- Dark window in the nose of a toy quadcopter. Two lamps on the circuit board behind it shine forward through it.
- Datum: craft's centre on the ground, nose to -y, z up, mm.
- Upper shell: opening 11.1 wide, sill at z = 15.75, roof edge at about z = 17.8. Behind the nose wall a slot 1.16 thick leads down, from y = -25.86 to -24.7, with two ribs behind it.
- Nose wall: inner face at y = -26.0, lower edge at z = 13.2.
- Camera housing below: open at the top from y = -26.6 back, over a width of 4.4 at the front that grows to 4.7 at the back. The camera in it reaches up to z = 11.0.
- It goes in from above by hand, once, and must stay in through knocks. No fastener or glue mark may show.
- 200,000 a year.

This piece must pass light and also bend once as it snaps in, so it is smoked PC, injection moulded.

The visible part is a sloped block that fills the opening, its foot 0.2 mm behind the nose's face at the middle. A skirt 11 mm wide and 1.06 mm thick slides down the slot, which holds it fore and aft.

From the skirt a tongue 4 mm wide reaches down to z = 11.9, clear of the camera. Its barb stands 0.6 mm forward and overlaps the nose wall's lower edge by about 0.4 mm, with 0.15 mm of play in height. Skirt and wall bow apart as the barb passes, and a slope on its underside leads it in.

All the steps face forwards or back, so the mould opens along the craft's length and the barb needs no slide.

The model, in CadQuery:

```python
"""Nose light window."""

import math
import cadquery as cq

THIN_WALL = 1.06
DRAFT = 2
PLAY = 0.1
SEAM = 11
BEVEL = 15.7
NOSE_Y = -27.2
ROOF = [(-28, 17.4, 7.6, 17.25, 10.3), (-21, 18.4, 8.2, 17.9, 11), (-14, 19.2, 9, 18.4, 12.4), (-7, 19.7, 9.4, 18.6, 14),
        (0, 19.9, 9.4, 18.7, 14.5), (7, 19.8, 8.9, 18.7, 14), (14, 19.5, 7.2, 18.7, 12.4), (21, 19, 4.6, 18.7, 10),
        (28, 18.4, 2.6, 18.3, 7.5)]
HOOK_PLAY = 0.15
NOSE_LIGHT_HALF, NOSE_LIGHT_BACK, NOSE_LIGHT_SILL, NOSE_LIGHT_SUNK = 5.5, -24.75, 15.75, 0.2
LIGHT_SKIRT_END, LIGHT_TONGUE_HALF, LIGHT_TONGUE_END, LIGHT_BARB = 13.4, 2, 11.9, 0.6
PLINTH_TOP = 13.1


def lean(height, angle=DRAFT):
    return abs(height) * math.tan(math.radians(angle))


toe = NOSE_Y + lean(BEVEL - SEAM) + NOSE_LIGHT_SUNK
crest = ROOF[0][1] + 0.15
inner, catch = NOSE_LIGHT_BACK - THIN_WALL, PLINTH_TOP + PLAY - HOOK_PLAY

light = (
    cq.Workplane("YZ")
    .polyline([(toe, NOSE_LIGHT_SILL), (inner, NOSE_LIGHT_SILL), (inner, LIGHT_SKIRT_END + 0.3), (inner + 0.2, LIGHT_SKIRT_END),
               (NOSE_LIGHT_BACK, LIGHT_SKIRT_END), (NOSE_LIGHT_BACK, crest), (NOSE_LIGHT_BACK - 0.55, crest), (toe, NOSE_LIGHT_SILL + 0.25)])
    .close()
    .extrude(NOSE_LIGHT_HALF, both=True)
)
tongue = (
    cq.Workplane("YZ")
    .polyline([(inner, NOSE_LIGHT_SILL), (inner, catch), (inner - LIGHT_BARB, catch), (inner - LIGHT_BARB, catch - 0.25),
               (inner + 0.1, LIGHT_TONGUE_END), (NOSE_LIGHT_BACK, LIGHT_TONGUE_END), (NOSE_LIGHT_BACK, NOSE_LIGHT_SILL)])
    .close()
    .extrude(LIGHT_TONGUE_HALF, both=True)
)

result = light.union(tongue)
```
